Please design the strip that holds the top end of a dust bellows in a testing machine's column. It must also let the operator open the bellows for greasing: he takes out two screws and pushes the strip down by hand until the pleats are shut. It must stay guided on the way.

Take the front face of the column's 20 mm head plate as datum. Two M4 threads lie at mid-thickness, 30 mm to each side of the middle. Another plate lies on top of the head plate. The bellows hangs from a level 18 mm below the screws. Its end fold, 150 mm wide, is bonded from 1 to 13.5 mm behind the datum.

Cover lips run 4.5 mm in front of the datum and leave a 104 mm opening. The column's tube runs 15 mm behind it, and the side covers are 157 mm apart. Under the head plate the tube carries a 4 mm weld. The bellows weighs 120 g. Yearly need: 200.

The column already offers a track: the 19.5 mm gap between cover lips and tube. The strip, laser-cut from 1 mm DC01 and folded once, therefore has a flat ear at each end that runs in this gap. The ears are 18.5 mm deep and 156 mm apart over their ends, which leaves 0.5 mm on every side.

The ears reach 3 mm further forward than the screwed leg, so that leg stops at 120 mm width. Slots 2 mm wide separate it from the ears and let the fold end freely.

Ears and bonded leg lie 7 mm below the head plate, which keeps them 3 mm clear of the 4 mm weld. Together they carry the full width of the cloth.

The two 4.5 mm screw holes are 60 mm apart, within the 104 mm opening, so a screwdriver reaches them with the covers on. The screwed leg ends 0.2 mm below the plate above.

The model, in OpenSCAD:

```openscad
// Bellows head, drawn upside down: +z points down in the column.
// z = 0 is the level of the screws; y = 0 is the strip's front face, 1 mm in front of the head plate's.

$fn = 96;

CLEAR_4 = 4.5;  // clearance hole for M4
SHEET = 1.5;
COLUMN_W = 160;
SIDE_X = COLUMN_W / 2;
INSIDE_X = SIDE_X - SHEET;
INSIDE_FRONT = 6;
HEAD_T = 20;
SPINE_Y = 21;
// fillets at the spine's front and rear, and the room that is kept beyond them
WELD_LEG = 4;
WELD_ROOM = 3;
END_T = 1;
END_FOLD = 14.5;
BELLOWS_Y = INSIDE_FRONT - END_T;
END_SCREW_X = 30;
END_GAP = 0.2;
HEAD_RISE = HEAD_T / 2 + WELD_LEG + WELD_ROOM + END_T;  // the ears stand clear of the spine's welds
RUNNER_WEB = 120;
RUNNER_RELIEF = 2;
RUNNER_PLAY = 0.5;
RUNNER_R = 2;
eps = 0.01;

screw_x = END_SCREW_X;
drop = HEAD_T / 2;
rise = HEAD_RISE;

side = INSIDE_X - RUNNER_PLAY;
front = SHEET + RUNNER_PLAY - BELLOWS_Y;
rear = SPINE_Y - RUNNER_PLAY - BELLOWS_Y;
web = RUNNER_WEB / 2;
root = 2 * END_T + RUNNER_RELIEF;

// The points of a quarter circle, from angle a to angle b.
function arc(centre, r, a, b, n = 24) =
    [for (i = [0:n]) let (t = a + (b - a) * i / n) centre + r * [cos(t), sin(t)]];

// The section of the folded sheet; its bend has an inside radius of t.
module folded(t) {
    bend = [2 * t, rise - 2 * t];
    polygon(concat(
        [[END_FOLD, rise]],
        arc(bend, 2 * t, 90, 180),
        [[0, END_GAP - drop], [t, END_GAP - drop]],
        arc(bend, t, 180, 90),
        [[END_FOLD, rise - t]]
    ));
}

module bellows_strip(width, screw_x) {
    difference() {
        rotate([90, 0, 90])
            linear_extrude(width, center = true)
                folded(END_T);
        for (s = [-1, 1])
            translate([s * screw_x, -eps, 0])
                rotate([-90, 0, 0])
                    cylinder(d = CLEAR_4, h = END_T + 2 * eps);
    }
}

// The right ear, which reaches into the web by eps.
module ear() {
    r = RUNNER_R;
    translate([0, 0, rise - END_T])
        linear_extrude(END_T)
            polygon(concat(
                [[web - eps, root], [web + RUNNER_RELIEF, root]],
                arc([web + RUNNER_RELIEF + r, front + r], r, 180, 270),
                arc([side - r, front + r], r, 270, 360),
                arc([side - r, rear - r], r, 0, 90),
                arc([web + r, rear - r], r, 90, 180),
                [[web - eps, rear - r]]
            ));
}

union() {
    bellows_strip(RUNNER_WEB, screw_x);
    ear();
    mirror([1, 0, 0]) ear();
}
```
